This is the moving half of a drone arm's fold hinge. Datum: the tube's axis beside the hinge pin; x outboard, y toward the pin.

- It carries the 40 mm outer tube, cut at 45°. The hinge halves meet on x + y = 27.
- The 6 mm pin stands upright at y = 33, between lugs 41.5 mm apart, with a 0.5 mm spring washer at each end.
- The fixed half cradles the tube's y < 0 side out to x = 61.
- A lock sleeve wedges over both halves on a cone that leans 3° on each side (6° in all), 45.2 mm across at x = 61 and wider inboard. Beyond that it needs an M45 x 2 thread. Its inboard edge stops at x = 21, later 17 as it wears.
- The arm folds 130° toward the pin, and stops on a fixed rib whose face is at y = 24, x = -14.

A rotor lifts 188 N at x = 505. Outdoors; 4,000 a year.

The hinge sees 188 N x 505 mm = 95 N m, and the sleeve must share that with the pin. So this half completes the cone with a half shell on the pin's side, then closes to a full threaded ring from x = 61.3 to 76.

The shape calls for A380 die casting. Bore, cone and thread are then turned in one chucking, so they run true to each other. The 40.15 mm bore leaves a glue film round the tube. Two rivets back it up, with heads sunk 0.7 mm so the sleeve passes over them.

A 7 mm web joins the shell to the 40.3 mm tall knuckle. It ends at x = 16.7, just clear of the sleeve's last travel. A 7 mm thick finger reaches 18.5 mm from the pin and lands on the rib at 130°.

The thin spot is under the thread: about 1.2 mm, which relies on the bonded tube inside.

The part in FreeCAD (millimetres):

```python
"""Hinge end."""

import math
import FreeCAD as App
import Part
from FreeCAD import Vector

HINGE_BORE = 40.15
SCARF = 27
FOLD = 130
CRADLE_END = 61
CRADLE_GAP = 0.3
CONE_START = 19
CONE_TIP = 45.2
CONE_ANGLE = 3
END_LENGTH = 76
RIVET_X, RIVET_ANGLE, RIVET_HOLE, RIVET_HEAD, RIVET_SUNK = 42, 55, 4.1, 8.4, 0.7
PIN_Y = 33
KNUCKLE_R = 6.5
KNUCKLE_BORE = 6.1
LUG_DRAFT = 1
KNUCKLE_H = 20.15
STOP_REACH = 15
STOP_R = 3.5
STOP_RIB_Y = 24
STOP_DIP = math.degrees(math.asin((PIN_Y - STOP_RIB_Y - STOP_R) / STOP_REACH))
WEB_T, WEB_BACK, WEB_FOOT, WEB_ROOM = 7, 1.2, 13, 0.3  # the knuckle's web runs behind the scarf and ends short of the sleeve's last travel
THREAD_D = 45
THREAD_START = CRADLE_END + CRADLE_GAP
SLEEVE_START = 21
TAKE_UP = 4

O, X, Z = Vector(0, 0, 0), Vector(1, 0, 0), Vector(0, 0, 1)


def rise(angle):
    return math.tan(math.radians(angle))


def face(points):
    return Part.Face(Part.makePolygon(points + points[:1]))


def peg(x, y, d, z0, z1, draft=0):
    """A round bar, d across at its start, that narrows by the draft."""
    h = z1 - z0
    if draft:
        return Part.makeCone(d / 2, d / 2 - h * rise(draft), h, Vector(x, y, z0), Z)
    return Part.makeCylinder(d / 2, h, Vector(x, y, z0), Z)


def turned(profile):
    """A profile of (radius, place along the axis), revolved about Z."""
    return face([Vector(r, 0, along) for r, along in profile]).revolve(O, Z, 360)


def drafted(points, height):
    """A convex counterclockwise outline, raised with the lug draft."""
    inset = height * rise(LUG_DRAFT)
    low = [Vector(x, y, 0) for x, y in points]
    high = []
    for i, p in enumerate(low):
        a = (p - low[i - 1]).normalize()
        b = (low[(i + 1) % len(low)] - p).normalize()
        n1, n2 = Vector(-a.y, a.x, 0), Vector(-b.y, b.x, 0)
        high.append(p + (n1 + n2) * (inset / (1 + n1.dot(n2))) + Vector(0, 0, height))
    wires = [Part.makePolygon(ring + ring[:1]) for ring in (low, high)]
    return Part.makeLoft(wires, True, True)


def waste(start, end, height):
    """The stock to the right of a drafted wall that runs from start to end."""
    start, end = Vector(*start, 0), Vector(*end, 0)
    way = end - start
    left = Vector(-way.y, way.x, 0).normalize()
    up = Vector(0, 0, height)
    return face([start, start + left * (height * rise(LUG_DRAFT)) + up, start - left * 60 + up, start - left * 60]).extrude(way)


def cone(x):
    """The radius of the lock's cone."""
    return CONE_TIP / 2 + (CRADLE_END - x) * rise(CONE_ANGLE)


RIVETS = [
    App.Placement(Vector(RIVET_X, 0, 0), App.Rotation(X, s * RIVET_ANGLE - 90)) * App.Placement(Vector(0, 0, cone(RIVET_X)), App.Rotation())
    for s in (1, -1)
]  # z outward, on the cone
END_NOSE = [(THREAD_D / 2 - 1.3, END_LENGTH), (THREAD_D / 2, END_LENGTH - 1.3), (THREAD_D / 2, THREAD_START + 0.3), (CONE_TIP / 2, CRADLE_END)]


def hinge_end_casting():
    """The moving half with its bore still solid: a threaded ring, the half shell that faces the cradle, a web and the knuckle with its stop finger."""
    r, high = cone(CONE_START), KNUCKLE_H
    finger = 180 + STOP_DIP - FOLD
    near, far, short = SCARF + WEB_BACK, SCARF + WEB_BACK + WEB_T * math.sqrt(2), SLEEVE_START - TAKE_UP - WEB_ROOM

    # upper half of the shell and ring
    profile = [(0, SCARF - r + 1.5), (r, SCARF - r + 1.5), (r, CONE_START), *END_NOSE[::-1], (0, END_LENGTH)]
    shell = face([Vector(along, radius, 0) for radius, along in profile]).revolve(O, X, 180)
    top = r + 1
    low = 10  # the inner corner's round starts within the bore
    corner = Part.makeCone(low * rise(LUG_DRAFT), top * rise(LUG_DRAFT), top - low, Vector(THREAD_START, 0, low), Z, 90)
    shell = shell.cut([
        waste((SCARF - 50, 50), (SCARF, 0), top),
        waste((-40, 0), (THREAD_START, 0), top),
        waste((THREAD_START, 0), (THREAD_START, -50), top),
        corner,
    ])

    web = drafted([(near - PIN_Y, PIN_Y), (near - WEB_FOOT, WEB_FOOT), (short, WEB_FOOT), (short, far - short), (far - PIN_Y, PIN_Y)], high)
    knuckle = peg(0, PIN_Y, 2 * KNUCKLE_R, 0, high, LUG_DRAFT)

    # stop finger, from the pin's axis to its round tip
    stop_h = 12
    stop_top = STOP_R - stop_h * rise(LUG_DRAFT)
    bar = face([Vector(0, -STOP_R, 0), Vector(0, STOP_R, 0), Vector(0, stop_top, stop_h), Vector(0, -stop_top, stop_h)]).extrude(Vector(STOP_REACH, 0, 0))
    tip = Part.makeCone(STOP_R, stop_top, stop_h, O, Z, 180).rotated(O, Z, -90).translated(Vector(STOP_REACH, 0, 0))
    stop = bar.fuse(tip).rotated(O, Z, finger).translated(Vector(0, PIN_Y, 0))

    half = shell.multiFuse([web, knuckle, stop]).removeSplitter()
    return half.fuse(half.mirror(O, Z)).removeSplitter()


end = hinge_end_casting()
end = end.cut(Part.makeCylinder(HINGE_BORE / 2, END_LENGTH, O, X))
end = end.cut(peg(0, PIN_Y, KNUCKLE_BORE, -KNUCKLE_H - 1, KNUCKLE_H + 1))
rivet = turned([
    (0, 1),
    (RIVET_HEAD / 2, 1),
    (RIVET_HEAD / 2, -RIVET_SUNK),
    (RIVET_HOLE / 2, -RIVET_SUNK - (RIVET_HEAD - RIVET_HOLE) / 2 / rise(60)),
    (RIVET_HOLE / 2, -8),
    (0, -8),
])
for place in RIVETS:
    end = end.cut(rivet.transformed(place.toMatrix()))

result = end.removeSplitter()
Part.show(result)
```
